Under the table of a winding machine, a gearbox with its servo motor, about 3 kg together, must hang in line below a vertical bearing housing and be kept from turning against a peak torque of 45 N m. Both the gearbox's mounting plate and the housing are 80 mm wide and end in flat rear faces 40 from the shaft's axis, with M6 threads 32 either side of it: at height 6 in the plate, and at 159 and 194 in the housing, measured from the plate's underside. The plate is 12 high and the housing starts at 134; between them turns a 55 mm coupling, a belt guard reaches 38 from the axis, and the table's underside is at 234. The yearly need is 120.

Both rear faces lie in one plane, so a straight bar joins them. It is 80 x 15 mm flat bar in 6061-T6, cut to 206 mm, with milled ends, six 6.6 mm holes and an anodised surface. Lying 40 from the axis, it passes the belt guard by 2 mm and the coupling by 12.5.

The weight hardly matters; the torque does. It twists the bar with 45 000 / (0.29 × 80 × 15²) = 9 N/mm². Over the free 122 mm between plate and housing that is about 0.15° at peak torque, and it springs back as the mandrel comes to rest.

At the plate, two screws 64 apart take the torque as a pull of 45 / 0.064 = 700 N on one of them, which is little for M6. Four screws hold the upper end. The holes' 0.3 mm of play each way lets the gearbox be lined up sideways with the shaft before they are tightened.

The model, in build123d:

```python
"""Drive hanger."""

from build123d import *

def pm(size, middle=0):
    return (middle - size, middle + size)


def grid(xs, ys, zs):
    xs, ys, zs = [v if isinstance(v, (tuple, list)) else (v,) for v in (xs, ys, zs)]
    return [(x, y, z) for x in xs for y in ys for z in zs]


UP = (0, 0, 1)
RIGHT = (1, 0, 0)
BACK = (0, 1, 0)
CLEAR = {3: 3.4, 4: 4.5, 5: 5.5, 6: 6.6, 8: 9, 10: 11}
GEARBOX_Z = 546
HANGER_SCREW_X, HANGER_SCREW_ZS = 32, (GEARBOX_Z + 6, 705, 740)


def at(x=0, y=0, z=0, way=UP, turn=0):
    """A place whose z axis points along way."""
    return Plane((x, y, z), x_dir=BACK if way[0] else RIGHT, z_dir=way).location * Rot(0, 0, turn)


def each(points, way=UP, turn=0):
    return [at(*p, way, turn) for p in points]


def block(xs, ys, zs, mode=Mode.ADD):
    with Locations((min(xs), min(ys), min(zs))):
        Box(*(abs(b - a) for a, b in (xs, ys, zs)), align=Align.MIN, mode=mode)


def boss(points, way, diameter, length, mode=Mode.ADD):
    with Locations(*each(points, way)):
        Cylinder(diameter / 2, length, align=(Align.CENTER, Align.CENTER, Align.MIN), mode=mode)


def drill(points, way, diameter, depth):
    boss(points, way, diameter, depth, Mode.SUBTRACT)


with BuildPart() as hanger:
    block(pm(40), (0, 15), (0, HANGER_SCREW_ZS[-1] + 12 - GEARBOX_Z))
    drill(grid(pm(HANGER_SCREW_X), 0, [z - GEARBOX_Z for z in HANGER_SCREW_ZS]), BACK, CLEAR[6], 15)

result = hanger.part
```
